- Job: corner upright of a floor-standing machine cabinet. It joins the front and side rails and stands on a foot plate with a castor.
- Datum: the post's lower end, on its axis. The foot plate is screwed on there by one M8 screw from below; the roof sheet lies 1,459 mm above.
- Front rails leave toward +x, centred at 17.5, 527.5, 655, 1,051 and 1,441.5 mm.
- Side rails leave toward +y, centred at 17.5, 655, 1,028 and 1,441.5 mm.
- All rails are 35 mm deep, flush with the post's outer faces, with an M8 thread in the middle of each end. Button-head screws for them are 14 mm across, with a 5 mm key.
- Hinges and panels must be fixable at any height, with M4 screws.
- Load: 500 N upward from the castor when the floor is uneven.
- Indoors, wiped with cleaner. 100 a year.

Nine rails and fittings at any height call for a grooved profile: 35 mm square 6063, sawn to 1,459 mm and anodised. Its section is about 450 mm², so 500 N gives 1 MPa, and the castor adds up to about 8 MPa, since its stem stands 27 mm off the axis and its wheel can trail 22 mm further out: strength decides nothing.

Each rail carries its own M8 end screw. The screw's head slides down the groove, which is 8.2 mm wide at the mouth and 20 mm behind 2.1 mm lips. The lips take the clamping force, so the joint needs no bracket.

A key must reach that head from the far side. At each rail's height a 6.5 mm hole therefore runs through the core: five along x and four along y. They pass a 5 mm key, are drilled in a jig, and also mark the rails' heights. The foot plate's M8 x 25 screw ends 15.5 mm up, inside the lowest two holes, which begin at 14.25 mm: the lowest rails are tightened before it goes in, and it comes out before they are tightened again.

The core's 6.8 mm bore is tapped M8, 25 mm deep, at the lower end for the foot plate. The upper end stays plain, since the roof is screwed to the rails.

The part in build123d (millimetres):

```python
"""Left front post."""

import math
from build123d import *

SKIN_T = 1.52  # aluminium
HEIGHT = 1540
PROFILE, PROFILE_R = 35, 2
SLOT, LIP, SLOT_ROOM, SLOT_DEEP, WEB = 8.2, 2.1, 20, 11, 2  # groove for slot 8 hammer nuts
CORE_BORE, CORNER_VOID = 6.8, 3.5
END_THREAD = 25  # depth of the M8 threads in the profiles' ends
KEY_HOLE = 6.5  # the key reaches each end screw through these
HALF = PROFILE / 2
CASTOR_H, CASTOR_PLATE_T = 70, 9.53
Z_BASE, Z_TOP = CASTOR_H + CASTOR_PLATE_T, HEIGHT - SKIN_T
Z_SILL, Z_WAIST, Z_MID, Z_CROWN = Z_BASE + HALF, 734.5, 1107.5, Z_TOP - HALF  # the rails' centre heights
LEVELS = (Z_SILL, Z_WAIST, Z_MID, Z_CROWN)
Z_CATCH_RAIL, Z_LINTEL = 607, 1130.5
FRONT_LEVELS = (Z_SILL, Z_CATCH_RAIL, Z_WAIST, Z_LINTEL, Z_CROWN)
HIGH = (Align.CENTER, Align.CENTER, Align.MAX)
RIGHT = (1, 0, 0)
BACK = (0, 1, 0)
UP = (0, 0, 1)
DOWN = (0, 0, -1)


def at(point, toward=UP, along=None):
    """A place whose z points toward, and whose x lies along."""
    return Location(Plane(origin=point, z_dir=toward, x_dir=along or (BACK if abs(Vector(toward).X) > 0.9 else RIGHT)))


def corners(w, h=None):
    return [(i * w / 2, j * (h or w) / 2) for i in (-1, 1) for j in (-1, 1)]


def bore(places, d, depth, lead=0):
    """Sinks a hole at each place, with a lead-in chamfer."""
    with Locations(*places):
        Cylinder(d / 2, depth, align=HIGH, mode=Mode.SUBTRACT)
        if lead:
            Cone(d / 2, d / 2 + lead, lead, align=HIGH, mode=Mode.SUBTRACT)


def grooves(angles):
    """The grooves of one cell of profile that face the given ways (0 is +y), and its core bore."""
    floor, slant = HALF - SLOT_DEEP, WEB * math.sqrt(2)
    side = [(SLOT / 2, HALF), (SLOT / 2, HALF - LIP), (SLOT_ROOM / 2, HALF - LIP), (SLOT_ROOM / 2, SLOT_ROOM / 2 + slant / 2), (floor - slant / 2, floor)]
    with BuildSketch() as cut:
        for angle in angles:
            Polygon(*[(-x, y) for x, y in side], *side[::-1], align=None, rotation=angle)
        Circle(CORE_BORE / 2)
    return cut.sketch


def square_section():
    with BuildSketch() as section:
        RectangleRounded(PROFILE, PROFILE, PROFILE_R)
        add(grooves((0, 90, 180, 270)), mode=Mode.SUBTRACT)
        with Locations(*corners(PROFILE - 2 * WEB - CORNER_VOID)):
            Rectangle(CORNER_VOID, CORNER_VOID, mode=Mode.SUBTRACT)
    return section.sketch


x_levels = FRONT_LEVELS
y_levels = LEVELS

with BuildPart() as post:
    extrude(square_section(), amount=Z_TOP - Z_BASE)
    bore([at((0, 0, 0), DOWN)], 8, END_THREAD)
    bore([at((HALF, 0, z - Z_BASE), RIGHT) for z in x_levels], KEY_HOLE, PROFILE)
    bore([at((0, HALF, z - Z_BASE), BACK) for z in y_levels], KEY_HOLE, PROFILE)

result = post.part
```
